Cleaning staff must free a floor cleaner's roller brush by hand, and this pin is what they undo. It carries the roller's idle end and is held in the cheek of a steel cradle. Depths count inward from the cheek's outer face: an M10 nut in a 14 mm hole through the cheek has its thread from 0.8 to 10.5 mm, and the roller's end is at 42 mm, with a sealed bearing of 6 mm bore in a hole 10 mm deep. To come off its drive, the roller first moves 9.5 mm towards the cheek. Outside there is free room 40 mm deep and 60 mm wide. A jammed brush loads the bearing with about 20 N. It is wet and dusty there. One pin per cleaner, 1,000 a year.

One thumb screw can be bearing journal and fastener at once. It is turned from stainless 303, which machines freely and stands the wet.

The tip is a journal of 6 mm, 8 mm long, behind a shoulder that stops 0.5 mm short of the roller, so nothing rubs. The shank is 8 mm thick, just under the M10 nut's bore, and can be drawn back through it. The thread ends 12 mm from the head, with a 3 mm relief under the head, so that the head seats on the cheek. About 7.5 mm of thread engages.

Drawn back 18 mm, the tip clears the roller even after its 9.5 mm shift, and the head still stays within the free room. The head is 18 mm across and 10 mm long, for two fingers, and is knurled.

The 20 N acts about 35 mm beyond the nut: 0.7 Nm, or 14 MPa in the shank.

The model, in FreeCAD:

```python
"""Idler pin. A thumb screw with a knurled head, M10; the roller's bearing turns on its tip. The knurl is not drawn."""

import FreeCAD as App
import Part
from FreeCAD import Vector


def turned(points):
    """Revolves a half section (r, z) about z."""
    corners = [Vector(r, 0, z) for r, z in points]
    face = Part.Face(Part.makePolygon(corners + corners[:1]))
    return face.revolve(Vector(0, 0, 0), Vector(0, 0, 1), 360)


ROLLER_HALF = 114
CRADLE_IN = 153
CRADLE_T = 3
CRADLE_OUT = CRADLE_IN + CRADLE_T
IDLER = dict(head=(18, 10), neck=(7.6, 3), thread=(10, 12), pitch=1.5, shank=(8, CRADLE_OUT - ROLLER_HALF - 0.5), journal=(6, 8))  # (d, length) each; neck, thread and shank are measured from under the head


def idler_outline():
    """(r, z) from the tip to the head, which bears on z = 0."""
    journal, shank_r, thread = IDLER["journal"][0] / 2 - 0.02, IDLER["shank"][0] / 2, IDLER["thread"][0] / 2
    shoulder, tip = IDLER["shank"][1], IDLER["shank"][1] + IDLER["journal"][1]
    neck_r, neck_top = IDLER["neck"][0] / 2, IDLER["neck"][1]
    return [
        (journal - 1, tip),
        (journal, tip - 1),
        (journal, shoulder),
        (shank_r, shoulder),
        (shank_r, IDLER["thread"][1]),
        (thread, IDLER["thread"][1] - 1),
        (thread, neck_top),
        (neck_r, neck_top),
        (neck_r, 0),
        (IDLER["head"][0] / 2, 0),
    ]


outline = idler_outline()
result = turned([(0, outline[0][1]), *outline, (IDLER["head"][0] / 2, -IDLER["head"][1]), (0, -IDLER["head"][1])])
Part.show(result)
```
